A reversible motor drives a valve actuator's gear train through this pinion at 1,350 rpm, with 0.85 N m running and about 1.5 N m when stalled. It meshes with a gear of module 1, 25 teeth and 10 mm width, 21.5 mm away. From that gear's motor-side face, the 8 mm motor shaft reaches 18 mm, with a flat 0.5 mm deep from 9.5 mm to its end. A fixed plate lies 0.5 mm behind the same face, and a cover about 20 mm in front of it. The pinion must come off for a motor change. It runs in grease; 2,000 are made a year.

The centre distance and the mating gear fix 18 teeth. At 9 mm radius, the stalled motor puts 1.5 / 0.009 = 170 N on a tooth. Over 10 mm of width that bends it with about 55 MPa, so strength is ample. The small gear meets its teeth most often, and 42CrMo4 is chosen for wear.

The blank is turned from bar and the teeth are hobbed. A hub carries on beyond them to 18 mm, level with the shaft's end. It is 15 mm across, just under the 15.5 mm tooth root, so the hob runs out freely over it.

An M4 set screw in the hub, 14 mm up, presses on the shaft's flat. It holds the torque and comes loose with a key from the side.

The part in build123d (millimetres):

```python
"""Motor pinion."""

from math import acos, cos, degrees, pi, radians, sin, tan
from build123d import *

AXLE_D = 8
SPUR_M = 1
SPUR_W = 10
SPUR_LASH = 0.08
PINION_Z = 18
CUT = Mode.SUBTRACT
UP, DOWN = (Align.CENTER, Align.CENTER, Align.MIN), (Align.CENTER, Align.CENTER, Align.MAX)


def polar(r, angle):
    return r * cos(radians(angle)), r * sin(radians(angle))


def holes(plane, places, d, depth):
    with Locations(plane), Locations(*places):
        Cylinder(d / 2, depth, align=DOWN, mode=CUT)


def toothed(module, teeth, backlash):
    """Outline of a 20 degree involute gear, a tooth on +X."""
    pitch, step = module * teeth / 2, 360 / teeth
    base, root, tip = pitch * cos(radians(20)), pitch - 1.25 * module, pitch + module

    def involute(r):
        return tan(acos(base / r)) - acos(base / r)

    def flank(r, side, turn=0):
        return polar(r, turn + side * degrees((pi * module / 2 - backlash) / (2 * pitch) + involute(pitch) - involute(max(r, base))))

    start = max(base, root)
    with BuildLine() as tooth:
        for side in (-1, 1):
            Spline(*[flank(start + (tip - start) * share, side) for share in (0, 0.15, 0.5, 1)])
            if root < base:
                Line(flank(root, side), flank(base, side))
        RadiusArc(flank(tip, -1), flank(tip, 1), -tip)
        RadiusArc(flank(root, 1), flank(root, -1, step), -root)
    return Face(Wire([edge.rotate(Axis.Z, k * step) for k in range(teeth) for edge in tooth.edges()]))


PINION_HUB = (15, 18)
PINION_SCREW = Plane.YZ.offset(PINION_HUB[0] / 2).shift_origin((PINION_HUB[0] / 2, 0, SPUR_W + 4))


def spur(teeth, bore):
    with BuildPart() as gear:
        extrude(toothed(SPUR_M, teeth, SPUR_LASH), SPUR_W, dir=(0, 0, 1))
        Hole(bore / 2)
    return gear.part


def ring(bore, outside, height):
    with BuildPart() as part:
        Cylinder(outside / 2, height, align=UP)
        Hole(bore / 2)
    return part.part


with BuildPart() as pinion:
    add(spur(PINION_Z, AXLE_D))
    add(ring(AXLE_D, *PINION_HUB))
    holes(PINION_SCREW, [(0, 0)], 4, PINION_HUB[0] / 2)

result = pinion.part
```
